Six hinges in each product turn on a small ball bearing, 8 mm bore and 7 mm wide, with an inner ring 12.5 mm outside. An M5 button-head screw, head 9.5 mm across, passes through the bearing into a threaded insert on the other side. We need the piece that fills the space between screw and bore, centres the insert on the bearing and carries the screw's head.

Take the bearing's face under the head as zero. The insert begins at 7 mm, with a counterbore 8 mm across and 2.4 mm deep. The bearing's ring has 0.3 mm chamfers at its bore, and its seal, outside the inner ring, must not be touched.

The screw pulls with 2 kN, and all of that must go through the inner ring. The hinge axes have to stay true, so play counts. Indoor use. At fifty products a year, we need 300.

On its own the screw's head would overlap the flat of the inner ring by only 0.45 mm all round. A flange 11.5 mm across and 0.8 mm thick spreads the force and stays inside the 12.5 mm ring, off the seal. Pressure on the ring is 2000 N / 46 mm² = 44 MPa, which aluminium 6061-T6 carries easily and a plastic sleeve would not.

The body is 7.97 mm across, 0.03 mm under the bearing's bore, so it drops in by hand and still centres. It is 9 mm long: 7 mm through the bearing and 2 mm into the insert. That leaves 0.4 mm to the counterbore's floor, so the sleeve never takes the clamp force from the ring. The 5.3 mm bore clears the screw.

Turning suits these round fits. Body, flange and bore are cut in one chucking, which keeps them concentric.

The model, in OpenSCAD:

```openscad
// Sleeve. The pilot of a joint: it centres the insert on the 608, and its flange seats the screw's head. Its end stays off the insert's floor.

$fn = 96;

SMALL_BORE = 8;
// the sleeve's, between the screw's head and the inner ring
FLANGE_D = 11.5;
FLANGE_T = 0.8;
// through the bore of a 608 and into the insert
SLEEVE_D = SMALL_BORE - 0.03;
SLEEVE_BORE = 5.3;
SLEEVE_L = 9;
TURNED_EDGE = 0.3;

r = SLEEVE_D / 2;
bore = SLEEVE_BORE / 2;
e = TURNED_EDGE;

module sleeve() {
    rotate_extrude()
        polygon([
            [bore, -FLANGE_T],
            [FLANGE_D / 2, -FLANGE_T],
            [FLANGE_D / 2, 0],
            [r, 0],
            [r, SLEEVE_L - e],
            [r - e, SLEEVE_L],
            [bore + e, SLEEVE_L],
            [bore, SLEEVE_L - e]
        ]);
}

sleeve();
```
